Between a gear unit and the bearing carrier of the shaft it drives there is a space of 26 mm, and the part that fills it must line the two up. On the gear unit's face, the datum, are a 42 mm bore, free for 6 mm, and two holes for M8 screws, 59.5 mm to either side and 13 mm above the shaft; the carrier has a 35 mm bore, free for 5 mm, and four M6 threads on a 60 mm circle at 45°. The heads of the carrier's own four M6 screws stand 6 mm out of its face, on a 93 mm circle at 45°. The shaft, up to 20 mm thick here, runs through. A turning collar, 29 mm across, stands 14 mm out of the gear unit, and its two set screws, 8 mm from the face, must be tightened after assembly. Load is 52 N m about the shaft and 10 kg of overhang; 400 a year.

Alignment comes first: spigots of 41.99 and 34.99 mm, each 4 mm long, are turned with both joint faces on one mandrel. They stop short of the seals deeper in those bores. The rest is milled from 6061 flat bar.

A 16 mm plate reaches out to the two M8 threads. They are 119 mm apart, so 52 N m loads each screw with about 440 N. Behind the plate, a 76 mm hub fills the space up to the carrier. It stays 3.5 mm inside the heads of the carrier's own screws, and the plate 4 mm off them. Its four M6 screws are sunk 10.5 mm from the gear unit's side, so their heads clear that face.

The collar turns in a 35 mm room, 3 mm clear all round; its set screws, once tight, stand 1 mm out of it and are 2 mm clear. A 10 mm hole from below, 8 mm from the face, lets a key reach each set screw as the shaft is turned.

The part in build123d (millimetres):

```python
"""Reducer adapter. Centres the reducer, the gear unit, on the bearing carrier and takes its torque there; z = 0 is the reducer's face, and y points up."""

from build123d import *

M4, M5, M6, M8 = (4, 0.7), (5, 0.8), (6, 1), (8, 1.25)
CLEARANCE = {M4: 4.5, M5: 5.5, M6: 6.6, M8: 9}
EDGE = 0.5
PILOT_SLIP = 0.01
CAM_SEAL = (20, 35, 7)
WHEEL_SEAL = (30, 42, 7)
CARTRIDGE_X = 92
ADAPTER_CIRCLE = 60
CASE_RIGHT_X = -118
CASE_R = 49
ADAPTER_T = 16
EAR_HOLE, EAR_R, EAR_CORNER = (59.5, 13), 8, (50.5, 33.5)
ADAPTER_HUB_D, ADAPTER_HOLE, ADAPTER_BORE, ADAPTER_SINK = 76, 26, 11, 10.5
ADAPTER_H, ADAPTER_SPIGOT_L, ADAPTER_ROOM = -CASE_RIGHT_X - CARTRIDGE_X, 4, (35, 16)  # the room is for the hollow shaft's collar
COLLAR_SCREW_AT, KEY_HOLE = 8, 10  # from the reducer's face; a key reaches the collar's screws from below
UP = (Align.CENTER, Align.CENTER, Align.MIN)
DOWN = (Align.CENTER, Align.CENTER, Align.MAX)


def ears_outline():
    """The plate's two ears for the M8 screws, with the bar between them."""
    with BuildSketch() as ears:
        with BuildLine():
            lobe = CenterArc(EAR_HOLE, EAR_R, -55, 95)
            Polyline(lobe @ 1, EAR_CORNER, (0, EAR_CORNER[1]), (0, -10), (42, -10), lobe @ 0)
        make_face()
        fillet(ears.vertices().sort_by_distance((*EAR_CORNER, 0))[0], 3)
        mirror(about=Plane.YZ)
    return ears.sketch


def adapter_outline():
    with BuildSketch() as plate:
        Circle(CASE_R - 2)
        add(ears_outline())
        fillet(vertices().filter_by_position(Axis.Y, -10, 0), 10)
        split(bisect_by=Plane.XZ.offset(-EAR_CORNER[1]))
    return plate.sketch


def ear_places(z):
    return [Pos(side * EAR_HOLE[0], EAR_HOLE[1], z) for side in (1, -1)]


with BuildPart() as adapter:
    extrude(adapter_outline(), ADAPTER_T)
    Cylinder(ADAPTER_HUB_D / 2, ADAPTER_H, align=UP)
    split(bisect_by=Plane.XZ.offset(-EAR_CORNER[1]))
    # A spigot to each side, and the room and the key's hole for the hollow shaft's collar
    Cylinder((WHEEL_SEAL[1] - PILOT_SLIP) / 2, ADAPTER_SPIGOT_L, align=DOWN)
    Cylinder((CAM_SEAL[1] - PILOT_SLIP) / 2, ADAPTER_H + ADAPTER_SPIGOT_L, align=UP)
    chamfer(adapter.edges().group_by(Axis.Z)[0] + adapter.edges().group_by(Axis.Z)[-1], EDGE)
    Hole(ADAPTER_HOLE / 2)
    Cylinder(ADAPTER_ROOM[0] / 2, 2 * ADAPTER_ROOM[1], mode=Mode.SUBTRACT)
    with Locations(Location((0, 0, COLLAR_SCREW_AT), (90, 0, 0))):
        Cylinder(KEY_HOLE / 2, CASE_R, align=UP, mode=Mode.SUBTRACT)
    with Locations(*ear_places(0)):
        Hole(M8[0] / 2)
    with Locations(Rot(180, 0, 0)), PolarLocations(ADAPTER_CIRCLE / 2, 4, 45):
        CounterBoreHole(CLEARANCE[M6] / 2, ADAPTER_BORE / 2, ADAPTER_SINK)

result = adapter.part
```
